Eight beams stiffen the floor of a swimming tracked vehicle and carry its heavy units; that makes 80 a year. Each lies across the floor between side plates 2,000 mm apart and is welded down.

Girders and walls stand over the beams with notches 80.2 mm wide and 80 mm high, their corners rounded to 10 mm. The girders run lengthwise, 775 to 800 mm to either side of the middle, and so does a wall 450 mm to the right of it. Units are bolted to pads on the beam's top face, which must be 80 mm above the floor.

The worst case is the full water tank: 18 kN on two beams, doubled by jolts, so each beam takes 9 kN at 400 mm to either side of the middle. Count on support only near the ends.

Bilge water must run along the floor past every beam to reach the pumps and drains.

The notches ask for an 80 mm square with rounded corners, which is a stock tube size. Sawn S355 tube with a 5 mm wall needs no forming. But stock tube may measure up to 80.8 mm, and the 80.2 mm notches then do not go over it. The designers of the girders and walls are asked to open them to 82 mm, in width and height, before these are cut; the largest tube then has 1.2 mm to spare. The doublers on the side plates step over the ends of the first and last beam with as little play, and the girders' ends stop only 0.1 mm from the first and seventh beam. Their designers are asked for the same room: 1 mm beside an 80 mm beam, and in the doublers 2 mm over it. The beam itself is drawn at the tube's nominal 80 mm. The top face may also come out 0.8 mm high or low, and shims under the units' feet make that up. The tube is cut to 1,998 mm, so that it drops between the side plates with 1 mm at each end.

Bilge water passes through five cross-drilled 25 mm holes, at the middle and at 600 and 900 mm to either side. Each lane between side plates, girders and wall has at least one. Their lower edge is 6 mm above the floor, just over the tube's own bottom wall, so only a shallow film stays behind.

The middle hole lies where bending is greatest. The moment there is 9 kN × 600 mm = 5.4 kNm. With the holes taken out, the section modulus is about 26,000 mm³, so the stress is about 208 MPa. S355 carries that even without help from the floor plate.

CAD program (CadQuery, mm):

```python
"""Cross member, drawn on end: z runs along it from one end, y points up, and its underside is at y = -40."""

import cadquery as cq

TUB_X = 1000
CROSS_MEMBER = 80
LIMBER_D, LIMBER_XS = 25, (-900, -600, 0, 600, 900)  # let the bilge through the cross members

bore = (
    cq.Workplane("XY")
    .rect(CROSS_MEMBER - 10, CROSS_MEMBER - 10)
    .extrude(2 * TUB_X - 2)
    .edges("|Z")
    .fillet(5)
)

limbers = (
    cq.Workplane("YZ")
    .pushPoints([((LIMBER_D - CROSS_MEMBER) / 2 + 6, TUB_X - 1 + x) for x in LIMBER_XS])
    .circle(LIMBER_D / 2)
    .extrude(CROSS_MEMBER / 2, both=True)
)

result = (
    cq.Workplane("XY")
    .rect(CROSS_MEMBER, CROSS_MEMBER)
    .extrude(2 * TUB_X - 2)
    .edges("|Z")
    .fillet(10)
    .cut(bore)
    .cut(limbers)
)
```
